Needed 10,000 times a year, and made without gear cutting, this slow gear of a valve drive turns at about 10 rpm on a fixed 4 mm hardened pin, between a 9 mm shoulder at height 0 and a steel lid at 17.5 mm. A 12-tooth pinion of module 0.8, shifted +0.3, stands 25.2 mm away from 0 to 13.2 mm and drives it 4.25 to 1 with up to 167 N; the wheel above that pinion leaves 8.5 mm of radius here. It drives a 54-tooth wheel of module 1, shifted -0.3, 33 mm away at 6.5 to 12 mm, and below that wheel a pinion on the same axis leaves 22 mm of radius.

The room decides which way up this gear stands. Only below 6.5 mm is there 22 mm of radius, so the large wheel lies at the bottom and the pinion rises from it. The wheel has 51 teeth of module 0.8 and a tip radius of 21 mm, which clears the next pinion by 1.1 mm. It is 4 mm thick and ends 2 mm under the wheel that it drives.

The pinion has 12 teeth of module 1 and carries 167 × 20.4 / 6 = 568 N. Over the 5.5 mm in mesh that is 568 / (5.5 × 1) = 103 MPa even before the tooth-form factor, so it must be steel. Pressing and sintering gives both sets of teeth in one tool.

The pinion's teeth continue to 17.1 mm, where their end takes the end play of 0.4 mm at the lid. Below, a 9 mm hub only 0.5 mm high runs on the shoulder and keeps the wheel's face clear of it. The bore is 4.06 mm, for a free fit on the pin.

CAD program (build123d, mm):

```python
"""Fourth gear. The shoulder that it runs on, height 0 in the brief, is at z = 32 here."""

import math
from build123d import *

PLATE_Z = 49.5
PLATE_T = 2.5
PLATE_TOP = PLATE_Z + PLATE_T
MODULES, WHEELS, PINION, SHIFT = (0.5, 0.5, 0.6, 0.8, 1, 1.5), (42, 51, 54, 51, 54, 66), 12, 0.3
AXLES = {1: (3, 26, 35.6), 2: (3, 26, 33), 3: (3, 26, 32), 4: (4, 30, 32), 5: (6, 35, 27)}  # pin, its length, top of its boss
GEAR_TOP = PLATE_Z - 0.4
GEAR_PLAY = 0.06
WHEEL_Z = {1: (45, 48), 2: (41.5, 44.3), 3: (45.2, 48.8), 4: (32.5, 36.5), 5: (38.5, 44)}


def polar(r, angle, origin=(0, 0)):
    return origin[0] + r * math.cos(math.radians(angle)), origin[1] + r * math.sin(math.radians(angle))


def circle(d, at=(0, 0)):
    return Pos(*at) * Face(Wire.make_circle(d / 2))


def drafted(sketch, z0, z1, angle=0):
    """The sketch extruded from z0 to z1; its sides lean in by angle on the way."""
    solids = [Solid.extrude(Pos(0, 0, z0) * face, (0, 0, z1 - z0)) for face in sketch.faces()]
    if angle:
        start = Plane((0, 0, z0), z_dir=(0, 0, z1 - z0))
        solids = [s.draft([f for f in s.faces() if abs(f.normal_at().Z) < 0.01], start, angle) for s in solids]
    return solids[0] if len(solids) == 1 else Compound(solids)


def teeth(module, count, shift, backlash=0.1):
    """A 20 degree involute gear with round roots and a tooth on +x; backlash in modules."""
    alpha, pitch = math.radians(20), module * count / 2
    base, tip, root = pitch * math.cos(alpha), pitch + module * (1 + shift), pitch - module * (1.25 - shift)
    involute = lambda a: math.tan(a) - a
    half = lambda r: math.degrees((math.pi / 2 + 2 * shift * math.tan(alpha) - backlash / 2) / count + involute(alpha) - involute(math.acos(base / r)))
    start, step, arcs = max(base, root + 0.3 * module), 360 / count, []
    flank = (start, (start + tip) / 2, tip)
    for a in (k * step for k in range(count)):
        rise, fall = [polar(r, a - half(r)) for r in flank], [polar(r, a + half(r)) for r in reversed(flank)]
        arcs += [rise, (rise[2], polar(tip, a), fall[0]), fall, (fall[2], polar(root, a + step / 2), polar(start, a + step - half(start)))]
    return Face(Wire([Edge.make_three_point_arc(*arc) for arc in arcs]))


def compound_gear(n, pinion, *hubs, backlash=0.1, play=GEAR_PLAY):
    """Gear n: a wheel, a pinion between two heights, and hubs (diameter, from, to, draft) that take the end play."""
    with BuildPart() as gear:
        add(drafted(teeth(MODULES[n - 1], WHEELS[n - 1], -SHIFT, backlash), *WHEEL_Z[n]))
        add(drafted(teeth(MODULES[n], PINION, SHIFT, backlash), *pinion))
        for d, *reach in hubs:
            add(drafted(circle(d), *reach))
        Hole((AXLES[n][0] + play) / 2, PLATE_TOP)
    return gear.part


result = compound_gear(4, (WHEEL_Z[4][1], GEAR_TOP), (9, WHEEL_Z[4][0], AXLES[4][2], 10))
```
